The housing of a two-jaw air gripper, used dry indoors and made 500 times a year, holds a 13 mm piston at up to 8 bar above two sliding jaws. In mm, with x along the stroke from the middle and z up from the finger faces, it meets: jaws 45 wide within x ±22.75, z 0 to 14.2; a plate at z 33.5, with M4 screws on a 30 square and crossed 5 keys sunk 2.5; covers at x ±27.5, z 23, with 13.96 spigots and M3 screws at y ±10; 7 × 4 bushes in both ends at z 9.5, y ±9 and ±17.5; a 4 push rod at y 0, z 9.5; M4 stop screws at y ±13.5, z 4, landing with 106 N; a lever 8.6 wide on a 3.5 cross pin at x 5.75, z 19.25; and M5 fittings behind at x ±22.5, z 27.5.

Nearly every face locates something, so I mill the body from 6061-T6 bar; a casting would need the same cuts. Bore and bush seats are finished in line in one set-up, and the bore is honed and hard-anodised to run without a liner.

A recess 46 mm long and 14 mm deep goes right through the width. It leaves two 4.5 mm end walls, enough for the 4 mm bushes and for the stops to land on. Between recess and bore 2 mm remains.

The cover seats are 14 mm, wider than the bore, and the air enters there, so the piston seals pass no edge. The price is only 1 mm of metal between seat and keyway, which sees 0.8 × 7 / 1 = 5.6 MPa at 8 bar, and 0.6 mm at the chamfered mouth.

The lever's window is 8.9 mm wide, 0.15 mm clear each side. The cross pin's seat keeps 3 mm of metal under it. Its outer part is drilled wider, so the pin is tight only near the lever.

The part in build123d (millimetres):

```python
"""Body."""

import math
from build123d import *

PITCH = {2: 0.4, 2.5: 0.45, 3: 0.5, 4: 0.7, 5: 0.8}
CLEAR = {2.5: 2.7, 3: 3.4, 4: 4.5}
DRILL_POINT = 140
EDGE = 0.4
LEAD_IN = 0.3
MOUTH = 0.2
REAM_STOCK, REAM_ROOM = 0.1, 0.5  # the drilling under a reamed hole is so much smaller and deeper
STROKE = 3
BODY_L, BODY_W, BODY_H = 55, 45, 33
BODY_Z = 0.5
END_WALL, RECESS_H, RECESS_R = 4.5, 14, 1
END, SIDE, TOP, CEILING = BODY_L / 2, BODY_W / 2, BODY_Z + BODY_H, BODY_Z + RECESS_H
MOUNT_SQUARE = 30
MOUNT_HOLES = [(i * MOUNT_SQUARE / 2, j * MOUNT_SQUARE / 2) for i, j in ((-1, -1), (1, -1), (1, 1), (-1, 1))]
MOUNT_DEPTH = 8
GREASE_AT = (-5.3, 5.3)
GREASE_THREAD = 5.5
GREASE_DEPTH = 9
KEY_W = 5
KEYWAY_W, KEYWAY_DEPTH, KEYWAY_EDGE = KEY_W - 0.02, 2.5, 0.2
BORE_Z = 23
BORE, BORE_LEAD = 13, 0.4
SEAT_D, SEAT_DEPTH, RAMP_ANGLE = BORE + 1, 6.3, 30  # the airways open into these wider cover seats, so the piston seals pass no edge
PORT_X, PORT_Z, PORT_DEPTH = 22.5, 27.5, 6  # M5 pneumatic ports to ISO 16030, on the back
AIRWAY_D, AIRWAY_DEPTH = 2.5, 19.5
COVER_SCREWS = 20
COVER_THREAD = 8.5
JAW_GAP = 6.5
JAW_X = JAW_GAP / 2
STOP_Y = 13.5
STOP_Z = 4
GUIDE_Z, GUIDE_OUTER, GUIDE_INNER = 9.5, 17.5, 9
ALL_RODS = (-GUIDE_OUTER, -GUIDE_INNER, GUIDE_INNER, GUIDE_OUTER)
PASS = 0.3  # room round a rod that only passes
BUSH_SEAT = 7
POCKET_X = 4
PIVOT_X, PIVOT_Z = JAW_X + POCKET_X - STROKE / 2, 19.25
PIVOT_SEAT = 3.5
PIVOT_Y = 9  # the seat fits only so far each side of the middle, which keeps the pull to draw the pin low
PIVOT_PLUG_THREAD = 8
WINDOW_L, WINDOW_W, WINDOW_R, WINDOW_TOP = 10.5, 8.9, 2.6, 19
PUSH_HOLE = 4
COUNTERBORE = 5


def along_x(x, y, z, way=1):
    """A place whose own z points along x."""
    return Location((x, y, z), (0, 90 * way, 0))


def along_y(x, y, z, way=1):
    """A place whose own z points along y."""
    return Location((x, y, z), (-90 * way, 0, 0))


def half_section(*points):
    """A sketch of (radius, z) points, to revolve about z."""
    with BuildSketch(Plane.XZ) as section:
        with BuildLine():
            Polyline(*points, close=True)
        make_face()
    return section.sketch


def point_of(d):
    """Length of a drill's point."""
    return d / 2 / math.tan(math.radians(DRILL_POINT / 2))


def core_of(m, depth):
    """Diameter and depth of the tap drill under a thread of that depth."""
    return round(m - PITCH[m], 2), round(depth + 2 * PITCH[m], 1)


def hole(d, depth, mouth=0.0, drill=None):
    """A hole from z = 0 downward with a chamfered mouth; drill: diameter and depth of the drilling that runs on below it."""
    wall = [(0, 0), (d / 2 + mouth, 0), *([(d / 2, -mouth)] if mouth else []), (d / 2, -depth)]
    floor = [(drill[0] / 2, -depth), (drill[0] / 2, -drill[1]), (0, -drill[1] - point_of(drill[0]))] if drill else [(0, -depth)]
    with BuildPart() as room:
        revolve(half_section(*dict.fromkeys(wall + floor)), Axis.Z)
    return room.part


def tapped(m, depth, drilled=None):
    """A blind metric thread."""
    core, core_depth = core_of(m, depth)
    return hole(m, depth, MOUTH, (core, drilled or core_depth))


def cut(room, *places):
    """Takes the room out of the piece being built, at each place."""
    with Locations(*places):
        add(room, mode=Mode.SUBTRACT)


def block(length, width, height):
    """A block on z = 0 with all its edges broken."""
    with BuildPart() as blank:
        with BuildSketch() as plan:
            Rectangle(length, width)
            chamfer(plan.vertices(), EDGE)
        extrude(amount=height)
        levels = blank.edges().group_by(Axis.Z)
        chamfer(levels[0] + levels[-1], EDGE)
    return blank.part


def half_bore():
    """From an end face at z = 0 to the middle: cover seat, ramp and cylinder."""
    ramp = (SEAT_D - BORE) / 2 / math.tan(math.radians(RAMP_ANGLE))
    with BuildPart() as room:
        revolve(half_section((0, 0), (SEAT_D / 2 + BORE_LEAD, 0), (SEAT_D / 2, -BORE_LEAD), (SEAT_D / 2, -SEAT_DEPTH),
                             (BORE / 2, -SEAT_DEPTH - ramp), (BORE / 2, -END), (0, -END)), Axis.Z)
    return room.part


with BuildPart() as body:
    with Locations((0, 0, BODY_Z)):
        add(block(BODY_L, BODY_W, BODY_H))
    # Jaw recess and crossed keyways
    with BuildSketch(Plane.XZ):
        RectangleRounded(BODY_L - 2 * END_WALL, 2 * CEILING, RECESS_R)
    extrude(amount=SIDE, both=True, mode=Mode.SUBTRACT)
    flank = [(KEYWAY_W / 2, TOP - KEYWAY_DEPTH), (KEYWAY_W / 2, TOP - KEYWAY_EDGE), (KEYWAY_W / 2 + KEYWAY_EDGE, TOP)]
    for plane in (Plane.XZ, Plane.YZ):
        with BuildSketch(plane):
            Polygon(*flank, *[(-u, z) for u, z in reversed(flank)], align=None)
        extrude(amount=END, both=True, mode=Mode.SUBTRACT)
    # Mounting threads and grease hole
    cut(tapped(4, MOUNT_DEPTH), *[(x, y, TOP) for x, y in MOUNT_HOLES])
    cut(tapped(3, GREASE_THREAD, GREASE_DEPTH), (*GREASE_AT, TOP))
    # Both ends: cylinder bore, cover threads, bush seats, holes for stop screw and trip pin
    for way in (1, -1):
        x = way * END
        cut(half_bore(), along_x(x, 0, BORE_Z, way))
        cut(tapped(3, COVER_THREAD), *[along_x(x, s * COVER_SCREWS / 2, BORE_Z, way) for s in (1, -1)])
        cut(hole(BUSH_SEAT, END_WALL, LEAD_IN), *[along_x(x, y, GUIDE_Z, way) for y in ALL_RODS])
        cut(hole(CLEAR[4], END_WALL), *[along_x(x, s * STOP_Y, STOP_Z, way) for s in (1, -1)])
    # Ways for the push rod and, at the far end, for its screw and key
    cut(hole(PUSH_HOLE + PASS, END_WALL, LEAD_IN), along_x(END, 0, GUIDE_Z))
    cut(hole(COUNTERBORE, END_WALL, LEAD_IN), along_x(-END, 0, GUIDE_Z, -1))
    # Window for the lever, seat of its pivot, and the plug's thread, whose drilling relieves the seat
    with BuildSketch(Plane.XY.offset(CEILING)):
        with Locations((PIVOT_X, 0)):
            RectangleRounded(WINDOW_L, WINDOW_W, WINDOW_R)
    extrude(amount=WINDOW_TOP - CEILING, mode=Mode.SUBTRACT)
    pivot, depth = along_y(PIVOT_X, SIDE, PIVOT_Z), SIDE + PIVOT_Y
    cut(tapped(5, PIVOT_PLUG_THREAD, SIDE - PIVOT_Y), pivot)
    cut(hole(PIVOT_SEAT, depth, 0, (PIVOT_SEAT - REAM_STOCK, depth + REAM_ROOM)), pivot)
    # Ports and their airways into the ends of the bore
    ports = [along_y(s * PORT_X, SIDE, PORT_Z) for s in (1, -1)]
    cut(tapped(5, PORT_DEPTH), *ports)
    cut(hole(AIRWAY_D, AIRWAY_DEPTH, 0, (AIRWAY_D, AIRWAY_DEPTH)), *ports)

result = body.part
```
